This is the floor of a welding cart, lying on a frame of 40 mm square tubes; 300 are needed a year. Take x from the cart's centreline and y from its front. Side rails are centred at x = ±410, cross rails at y = 20, 300, 720, 1,040 and 1,330. Upright 40 mm posts stand at (±408, 20), (±408, 300), (410, 1,040), (175, 1,040), (175, 1,330) and (−410, 1,330). The floor carries a 32 kg power source on M8 feet, 490 × 230 mm about (−100, 560), a 24 kg feeder on M8 feet, 400 × 160 about (−130, 870), and a controller held by four M4 screws from above, 263 × 140 about (60, 170). A 55 kg gas cylinder, 219 mm across with a flat base of 203 mm, stands at (308, 1,180). Expect dust and spatter.

The cross rails lie at most 420 mm apart, so the floor can be one flat 2 mm sheet of DC01, laser cut, welded to the frame and powder coated. Behind the cabinet its edges lie on the middle of the side rails, at x = ±410, which leaves half of each rail's top for the weld. Between the cabinet posts it narrows to x = ±383 and passes them with 5 mm to spare. Cuts around the four rear posts give them the same room.

The power source and feeder are bolted from below through eight 9 mm holes. The controller's screws come from above, so four 5.4 mm holes take self-clinching M4 nuts, which saves reaching under the cart with a spanner. The cylinder needs no hole. Its base reaches 19.5 mm over the side rail, which takes part of its weight.

CAD program (build123d, mm):

```python
"""Deck."""

import math
from collections import namedtuple
from build123d import *

GAP = 0.5
CART_W = 860
CART_L = 1350
CABINET_D = 320
TUBE = 40
SHEET = 2
SIDE_X = (CART_W - TUBE) / 2
POST_X = SIDE_X - SHEET
CAGE_X = 175
CAGE_Y = 1040
REAR_Y = CART_L - TUBE / 2
SOURCE_AT = (-100, 560)
FEEDER_AT = (-130, 870)
SOURCE_FEET = (490, 230)
FEEDER_FEET = (400, 160)
CONTROLLER_AT = (60, 170)
CONTROLLER_HOLES = (263, 140)
CLEAR = {2: 2.2, 3: 3.4, 4: 4.5, 5: 5.5, 6: 6.6, 8: 9}
HEAD = {2: 3.8, 3: 5.5, 4: 7, 5: 8.5, 6: 10, 8: 13}
Z = Vector(0, 0, 1)
Bore = namedtuple("Bore", "at along d depth thread pitch sink counter reamed through", defaults=(0, 0, 0, None, False, True))


def corners(pitch_x, pitch_y, z, along, centre=(0, 0)):
    return [(Vector(centre[0] + sx * pitch_x / 2, centre[1] + sy * pitch_y / 2, z), along) for sy in (-1, 1) for sx in (-1, 1)]


def plain(spots, d, depth, **more):
    return [Bore(at, along, d, depth, **more) for at, along in spots]


def clear(spots, d, depth, counter=0):
    return plain(spots, CLEAR[d], depth, counter=(math.ceil(HEAD[d] + GAP), counter) if counter else None)


def section(points, plane=Plane.XZ):
    with BuildSketch(plane) as sketch:
        with BuildLine():
            Polyline(*points, close=True)
        make_face()
    return sketch.sketch


def drill(holes):
    """Cuts the holes into the part that is being built."""
    for kind in dict.fromkeys(h[2:] for h in holes):
        h = Bore(None, None, *kind)
        r, core = h.d / 2, (h.d - h.pitch) / 2
        mouth = [(h.sink / 2, 0), (r, h.sink / 2 - r)] if h.sink else [(h.counter[0] / 2, 0), (h.counter[0] / 2, h.counter[1]),
                                                                       (r, h.counter[1])] if h.counter else [(r, 0)]
        floor = [(r, h.thread), (core, h.thread), (core, h.depth)] if 0 < h.thread < h.depth else [(r, h.depth)]
        cutter = Solid.revolve(section([(0, 0), *mouth, *floor, (0, h.depth)]).face(), 360, Axis.Z)
        with Locations(*[Plane(o.at, z_dir=o.along) for o in holes if o[2:] == kind]):
            add(cutter, mode=Mode.SUBTRACT)


DECK_HOLES = plain(corners(*CONTROLLER_HOLES, SHEET, -Z, CONTROLLER_AT), 5.4, SHEET)  # for self-clinching nuts M4
DECK_BOLT_HOLES = clear(corners(*SOURCE_FEET, 0, Z, SOURCE_AT) + corners(*FEEDER_FEET, 0, Z, FEEDER_AT), 8, SHEET)

with BuildPart() as deck:
    with BuildSketch():
        side = [(POST_X - TUBE / 2 - 5, TUBE - 10), (POST_X - TUBE / 2 - 5, CABINET_D + 5), (SIDE_X, CABINET_D + 5), (SIDE_X, REAR_Y)]
        Polygon(*side, *[(-x, y) for x, y in reversed(side)], align=None)
        with Locations((SIDE_X, CAGE_Y), (CAGE_X, CAGE_Y), (CAGE_X, REAR_Y), (-SIDE_X, REAR_Y)):
            Rectangle(TUBE + 10, TUBE + 10, mode=Mode.SUBTRACT)
    extrude(amount=SHEET)
    drill(DECK_HOLES + DECK_BOLT_HOLES)

result = deck.part
```
